Design the upper body cover of a folding camera drone, 20,000 a year, for outdoor use at -10 to 45 °C. In mm, x is from the centreline, y rearward from mid-body, z up from the ground. It sits on a rim at z 35.7, between a nose panel, bowed to a 70 mm radius in plan, that leans 24° forward from y -79 at the rim and a battery whose face leans 12° forward from y 52. Thread-forming 1.6 mm screws come from below at (±25.5, -54), reaching z 40.2, and (±24.5, 47.3), from z 20.7 to 24.8. At the rear it hides hinge housings out to x ±30, down to z 21. The front arms swing through its sides about (±26, -40), tops at z 44.4, rising to 47.1 from 22 mm out; folded, they lie straight back with inner sides at x ±23, and their legs stand beside the body near y 46, from x ±30.65 outward. A satellite antenna, 18 mm square, stands to z 50.5 at y -6.5. Lamps shine sideways at y -64.5, z 42. The electronics at the rear need air.

The antenna has to see the sky through this cover, so it is plastic: PC-ABS, moulded with a 1.15 mm wall. The crown reaches z 53.9 and clears the antenna by about 1 mm or more.

The body is 31.4 mm to each side at the front hinges and draws in to 22 mm behind them, which lets the folded arms lie alongside. The notch in each side follows the arm's top: z 44.7 near the hinge, 47.3 over its higher part.

At the rear a flared wing on each side comes down to z 20.7 over the hinge housing. It reaches x 30.6, only 0.05 mm inside the folded front leg; moulding tolerance can close that gap, and the leg then rubs the wing. So can play in the hinge: the arm meets its stop 14 mm from the hinge and the leg stands 86 mm from it, so 0.08 mm of play to one side lets the leg in by 0.4 mm. Drawing the wing in isn't enough: it has to hide the housing out to x 30, which leaves 0.65 mm to the leg at most, and that play takes 0.4 mm of it. So I ask the designer of the frame, which carries the folded arms' stops, to build each stop up by about 0.25 mm, to hold the arm 1° further out. This adds 1.5 mm at the leg: the gap becomes 1.55 mm, of which the play leaves 1.15 mm for moulding tolerance. The wing keeps its x 30.6 and relies on that change; without it the leg can rub. Four bosses, about 3.5 mm across at the foot, take the screws in blind holes, so nothing breaks through the outside.

The sides lean in 1.5° and the cover draws upward from the rim. Only the four small vents and the 10.5 x 2 mm lamp window on each side need a slide.

The part in CadQuery (millimetres):

```python
"""Top shell."""

import math
import cadquery as cq

WALL = 1.0
SHELL_WALL = 1.15
PLAY = 0.3  # between mouldings that move
SIDES = (1, -1)
ARM_LEVEL = 36  # the front arm's underside
SEAM = ARM_LEVEL - PLAY
TAIL = 52
SHELL_ROWS = [  # y, half width, top, fullness
    (-86, 27.6, 44.9, 7), (-77, 28.6, 46.8, 6), (-65, 30.2, 49.3, 4.8), (-52, 31.4, 51.6, 4.2), (-42, 31.4, 52.9, 4), (-33, 30.8, 53.6, 3.8),
    (-24, 28.7, 53.9, 3.6), (-14, 24.9, 53.8, 3.6), (-5, 22.6, 53.3, 3.7), (8, 22, 52.2, 3.8), (28, 22, 50, 3.8), (54, 22, 46.7, 3.8)]
NOSE_Y, NOSE_R, NOSE_Z, NOSE_LEAN = -9.5, 74, 45, 24  # the nose is a cone: its axis, its radius at that height, its lean
WING_EDGE = 20.7
WING_CURVE = [(21.7, SEAM + 2.3), (22.05, SEAM), (22.8, 32), (25.3, 26.2), (30.7, 21.8)]
WING_PLAN = [(20, 9), (30.6, 9), (30.6, 47.3, 2), (24.5, TAIL), (20, TAIL)]
WING_FRONT, WING_CUT = [(22, 13.2, SEAM + 0.2), (22.6, 14.2, 32.6), (24.6, 17.5, 27.3), (27.2, 20.7, 24.1), (29.4, 23.5, 22.5), (30.7, 27.5, 21.6)], 42  # its front edge sweeps back to the tip, and is cut at that angle above the horizontal
VENT_Y, VENT_Z, VENT_PITCH = 7.6, 45, 4
LAMP_Y = -64.5
LAMP_Z = 42
LAMP_SIZE = (10.5, 2)
NOSE_SCREW, WING_SCREW = (25.5, -54), (24.5, 47.3)
PILOT = 1.3
BOSS = 3.5
ROOT_H = 8.4


def tan(degrees):
    return math.tan(math.radians(degrees))


def prism(plan, z0, z1, at="XY"):
    """A plan through (x, y) or (x, y, corner radius), drawn from z0 to z1."""
    base = cq.Workplane(at).workplane(offset=z0)
    solid = base.polyline([p[:2] for p in plan]).close().extrude(z1 - z0)
    for x, y, *radius in plan:
        if radius:
            middle = base.plane.toWorldCoords((x, y, (z1 - z0) / 2)).toTuple()
            solid = solid.edges(cq.selectors.NearestToPointSelector(middle)).fillet(radius[0])
    return solid


def post(d, z0, z1, xy, draft):
    """A round pin of diameter d at z0, narrowing toward z1 by its draft."""
    h = z1 - z0
    return cq.Workplane(obj=cq.Solid.makeCone(d / 2, d / 2 - h * tan(draft), h, cq.Vector(*xy, z0), cq.Vector(0, 0, 1)))


def both(shape):
    return shape.mirror("YZ", union=True)


def eased(rows, x):
    """The row at x, on curves through the given rows that never overshoot them."""
    rates = [[(v - u) / (b[0] - a[0]) for u, v in zip(a, b)] for a, b in zip(rows, rows[1:])]
    slopes = [rates[0], *([2 * p * q / (p + q) if p * q > 0 else 0 for p, q in zip(a, b)] for a, b in zip(rates, rates[1:])), rates[-1]]
    k = min(max(sum(r[0] <= x for r in rows) - 1, 0), len(rows) - 2)
    h = rows[k + 1][0] - rows[k][0]
    t = (x - rows[k][0]) / h
    return [(1 + 2 * t) * (1 - t) ** 2 * a + t * (1 - t) ** 2 * h * p + t * t * (3 - 2 * t) * b + t * t * (t - 1) * h * q for a, b, p, q in zip(rows[k], rows[k + 1], slopes[k], slopes[k + 1])]


def steps(a, b, count):
    return [a + (b - a) * k / count for k in range(count + 1)]


def arch(y, half, foot, top, fullness):
    """The body's section at y: a superellipse from one side over the crown to the other, leaning in for draft."""
    high, lean = top - foot, (top - foot) * tan(1.5)
    fine = []
    for k, t in enumerate(steps(0, math.pi, 400)):
        rise = math.sin(t) ** (2 / fullness) if 0 < k < 400 else 0
        fine.append(cq.Vector((half - lean * rise) * math.copysign(abs(math.cos(t)) ** (2 / fullness), math.cos(t)), y, foot + high * rise))
    run = [0]
    for a, b in zip(fine, fine[1:]):
        run.append(run[-1] + math.hypot((b.x - a.x) * 0.6, b.z - a.z))
    points = [fine[0]]
    for s in steps(0, run[-1], 16)[1:-1]:
        i = sum(r <= s for r in run) - 1
        points.append(fine[i] + (fine[i + 1] - fine[i]) * ((s - run[i]) / (run[i + 1] - run[i])))
    points.append(fine[-1])
    ways = [cq.Vector(-lean, 0, way * high).normalized() * (run[-1] / 16) for way in SIDES]
    return cq.Edge.makeSpline(points, tangents=ways, parameters=list(range(17)), scale=False)


def canopy(wall=0.0):
    """The body above the seam, or the room that lies a wall inside it and runs past its open sides."""
    past, sections = 0.6 * wall, []
    for y in steps(SHELL_ROWS[0][0] - past, TAIL + past, 22):
        _, half, top, fullness = eased(SHELL_ROWS, y)
        slope = eased(SHELL_ROWS, y + 0.5)[1] - eased(SHELL_ROWS, y - 0.5)[1]
        curve = arch(y, half - wall * math.hypot(1, slope), SEAM - past, top - wall, fullness)
        sections.append(cq.Wire.assembleEdges([curve, cq.Edge.makeLine(curve.endPoint(), curve.startPoint())]))
    return cq.Workplane(obj=cq.Solid.makeLoft(sections))


def nose():
    """All that lies behind the nose's face."""
    low, high = (NOSE_R + (z - NOSE_Z) * tan(NOSE_LEAN) for z in (25, 60))
    return cq.Workplane(obj=cq.Solid.makeCone(low, high, 35, cq.Vector(0, NOSE_Y, 25), cq.Vector(0, 0, 1)))


def wing_room(inset=0.0):
    """All that lies under the left wing's curve, moved in by inset."""
    curve = cq.Edge.makeSpline([cq.Vector(x, 0, z) for x, z in WING_CURVE])
    points = []
    for t in steps(0, 1, 6):
        p, along = curve.positionAt(t), curve.tangentAt(t)
        points.append((p.x + along.z * inset, p.z - along.x * inset))
    return (
        cq.Workplane("XZ")
        .spline(points)
        .lineTo(points[-1][0], 15)
        .lineTo(15, 15)
        .lineTo(15, points[0][1])
        .close()
        .extrude(-60)
    )


def wing_sweep():
    """All that lies behind the left wing's front edge."""
    plane = cq.Plane(origin=(0, 0, 0), xDir=(0, 1, 0), normal=(1, 0, tan(WING_CUT)))
    edge = [plane.toLocalCoords(cq.Vector(*p)).toTuple()[:2] for p in WING_FRONT]
    top, tip = (edge[0][0] - 0.5, edge[0][1] + 3), edge[-1]
    return (
        cq.Workplane(plane)
        .spline([top, *edge])
        .lineTo(TAIL + 5, tip[1] - 2)
        .lineTo(TAIL + 5, top[1])
        .close()
        .extrude(50)
    )


def tail_rake():
    """All that lies behind the shell's rear edge, which leans forward toward the crown."""
    return prism([(TAIL, 0), (TAIL, SEAM + 1), (TAIL - 3, SEAM + 15), (70, SEAM + 15), (70, 0)], -35, 35, at="YZ")


def shell_windows():
    """What the left slide forms: four vents and the lamp's window."""
    vents = (
        cq.Workplane("YZ", origin=(16.5, 0, 0))
        .pushPoints([(VENT_Y + k * VENT_PITCH, VENT_Z) for k in range(4)])
        .rect(1.3, 2.1)
        .extrude(17.5)
        .edges("|X")
        .fillet(1.3 / 2 - 0.05)
    )
    lamp = (
        cq.Workplane("YZ", origin=(26.5, LAMP_Y, LAMP_Z))
        .rect(*LAMP_SIZE)
        .extrude(9.5)
        .edges("|X")
        .fillet(LAMP_SIZE[1] / 2 - 0.05)
    )
    return vents.union(lamp)


def arm_notch():
    """The shell's opening for the left front arm, open and folded."""
    top = ARM_LEVEL + ROOT_H + PLAY
    return prism([(-47.7, 30), (-46.8, top, 0.8), (-27, top, 3), (-20, top + 2.6, 3), (-11, top + 2.6, 3), (-5.2, 41, 4), (-4.5, 30)], 19, 45, at="YZ")


def make_top_shell():
    wing = (
        wing_room()
        .cut(wing_room(SHELL_WALL))
        .cut(prism([(0, 0), (21.3, 0), (21.3, 60), (0, 60)], SEAM, 50))
        .intersect(prism(WING_PLAN, WING_EDGE, SEAM + 2))
        .intersect(wing_sweep())
    )
    return (
        canopy()
        .cut(canopy(SHELL_WALL))
        .union(both(wing))
        .cut(prism([(-40, -90), (40, -90), (40, -60), (-40, -60)], 30, 55).cut(nose()))
        .cut(tail_rake())
        .union(both(post(BOSS, SEAM, 55, NOSE_SCREW, -1).intersect(canopy(WALL / 2))))
        .union(both(post(BOSS - 0.1, WING_EDGE, 32, WING_SCREW, -1).intersect(wing_room(WALL / 2))))
        .cut(both(post(PILOT + 0.05, SEAM, SEAM + 5.5, NOSE_SCREW, 0.6)))
        .cut(both(post(PILOT + 0.05, WING_EDGE, WING_EDGE + 4.6, WING_SCREW, 0.6)))
        .cut(both(arm_notch()))
        .cut(both(shell_windows()))
    )


result = make_top_shell()
```
